Design the end fitting that joins a hydraulic piston rod to a 14 mm hardened cross pin in a robot's shoulder linkage. Measured from the pin's axis, the 10 mm rod's shoulder lies 36 mm away, is flat out to a diameter of 9 mm and carries an M8 stud 14 mm long; the fork around the fitting is 12.2 mm wide inside, its cheeks end in a 13 mm radius about the axis and its floor is 19 mm from the axis. The fitting rocks on the pin under reversing load, pushed with up to 7.9 kN and pulled with up to 5.9 kN. It works indoors among oil, and four are needed a year.

The fork leaves 12.2 mm, so the head is 12 mm wide. Its 16 mm hole takes a lined bush with a 1 mm wall for the rocking pin. A 24 mm head leaves 4 mm of metal on each side, and turns freely in front of the fork's floor. The pull gives 5,900 N / (2 × 4 × 12 mm²) = 61 MPa across that section, before the ring's own bending.

Behind the head is a 12.5 mm round shank with the M8 thread inside. It is wider than the fork's gap, but starts 16 mm from the axis, clear of the cheeks. The push gives 7,900 N / 72.5 mm² = 109 MPa beside the thread. These thin, reversing sections are why I choose 42CrMo4. Radii of 6 mm blend the shank into the head.

The head is milled and its hole reamed; the shank is turned and tapped. A 16 mm collar at its mouth sits on the rod's shoulder. Only the ring between the 8 mm thread and the shoulder's 9 mm edge bears, about 13 mm². The push, on top of the 5.9 kN of tightening that keeps the joint closed under the pull, gives up to 13,800 N / 13 mm² = 1,060 MPa there. The steel must therefore be quenched and tempered to 40 HRC, where it yields at about 1,100 MPa, and the thread's mouth is only deburred, not countersunk.

The part in build123d (millimetres):

```python
"""Rod eye."""

import math
from build123d import *

SCREW = {3: (5.5, 2.5, 0.5, 3.4), 4: (7, 3, 0.7, 4.5), 5: (8.5, 4, 0.8, 5.5), 6: (10, 5, 1, 6.6), 8: (13, 6, 1.25, 9)}
LEAD_IN = 0.3
POINT = math.tan(math.radians(31))  # height of a 118 degree drill point, by its radius
BIG_PIN_D = 10
ROCKER_PIN_D = 12
CROSS_PIN_D = 14
JOURNAL_D, BUSH_WALL = 15, 1
BIG_BUSH_D, ROCKER_BUSH_D, CROSS_BUSH_D, JOINT_BUSH_D = (d + 2 * BUSH_WALL for d in (BIG_PIN_D, ROCKER_PIN_D, CROSS_PIN_D, JOURNAL_D))
BALL_W = 12
ROD_END_L = 36
STUD_L = 14
ROD_EYE = (24, BALL_W, ROD_END_L)
EYE_SHANK = 12.5
EYE_COLLAR = (16, 5)
X = Vector(1, 0, 0)
Z = Vector(0, 0, 1)


def on(point, outward, across=None):
    """A place on a face, its z pointing out of the metal."""
    return Plane(Vector(point), x_dir=across, z_dir=outward).location


HOLES = []  # the holes of the pieces built so far, for the programs that cut them: kind, mouth, diameter, depth, thread


def sink(places, profile):
    with Locations(*places):
        add(turned(profile), mode=Mode.SUBTRACT)


def note(kind, places, d, depth, thread=None):
    HOLES.extend((kind, place, d, depth, thread) for place in places)


def plain(d, depth):
    return [(0, 0), (d / 2, 0), (d / 2, -depth), (0, -depth)]


def pointed(d, depth):
    return [(0, 0), (d / 2, 0), (d / 2, -depth), (0, -depth - POINT * d / 2)]


def thread_of(size):
    """Major diameter, pitch and tap drill."""
    return size if isinstance(size, tuple) else (size, SCREW[size][2], round(size - SCREW[size][2] + 0.01, 1))


def drill(places, d, depth):
    """A blind hole that ends in the drill's point."""
    sink(places, pointed(d, depth))
    note("drill", places, d, depth)


def ream(places, d, depth):
    """A close hole that goes through, with a lead-in at both ends."""
    r = d / 2
    sink(places, [(0, 0), (r + LEAD_IN, 0), (r, -LEAD_IN), (r, LEAD_IN - depth), (r + LEAD_IN, -depth), (0, -depth)])
    note("ream", places, d, depth)


def tap(places, size, reach):
    """A blind thread, metric or pipe, for a screw that goes in by reach."""
    d, pitch, core = thread_of(size)
    length = round(reach + 1.6 * pitch, 1)
    sink(places, plain(d, length))
    note("tap", places, d, length, (pitch, core))
    drill(places, core, round(reach + 3.4 * pitch, 1))


def turned(profile):
    """A solid of revolution about z from (radius, z) or (radius, z, fillet) corners."""
    with BuildPart(mode=Mode.PRIVATE) as solid:
        revolve(outline(profile, Plane.XZ), axis=Axis.Z)
    return solid.part


def outline(corners, plane=Plane.YZ):
    """A face from (u, v) or (u, v, radius) corners."""
    with BuildSketch(plane, mode=Mode.PRIVATE) as shape:
        Polygon(*[c[:2] for c in corners], align=None)
        for u, v, radius in (c for c in corners if len(c) == 3):
            fillet(shape.vertices().sort_by_distance((u, v, 0))[0], radius)
    return shape.sketch


def slab(x, y, z, mode=Mode.ADD):
    """A box between the given pairs of coordinates."""
    with Locations((sum(x) / 2, sum(y) / 2, sum(z) / 2)):
        Box(abs(x[1] - x[0]), abs(y[1] - y[0]), abs(z[1] - z[0]), mode=mode)


def both(half):
    return (-half, half)


def along_x(x, points, outward=1):
    """Places on a face that looks along x, from (y, z) points."""
    return [on((x, y, z), X * outward) for y, z in points]


def eye_shank(head, length):
    """Corners of an eye's shank, from its end to its neck."""
    collar_d, collar_l = EYE_COLLAR
    return [(collar_d / 2, -length), (collar_d / 2, collar_l - length), (EYE_SHANK / 2, collar_l + 4 - length), (EYE_SHANK / 2, -head / 2 - 3)]


def rod_eye(head, width, length, hole, reach):
    """Its pin lies along x, and its shank points to -z."""
    shank = eye_shank(head, length)
    half, neck = shank[-1]
    with BuildPart() as eye:
        with BuildSketch(Plane.YZ) as side:
            Circle(head / 2)
            Rectangle(2 * half, -neck, align=(Align.CENTER, Align.MAX))
            fillet([v for v in side.vertices() if abs(abs(v.X) - half) < 1e-3 and v.Y > neck + 1], 6)
        extrude(amount=width / 2, both=True)
        add(turned([(0, -length), *shank, (0, neck)]))
        for s in (1, -1):
            slab((s * width / 2, s * head), both(head), (neck - 1, 0), Mode.SUBTRACT)
        ream(along_x(width / 2, [(0, 0)]), hole, width)
        tap([on(-Z * length, -Z)], 8, reach)
    return eye.part


result = rod_eye(*ROD_EYE, CROSS_BUSH_D, STUD_L)
```
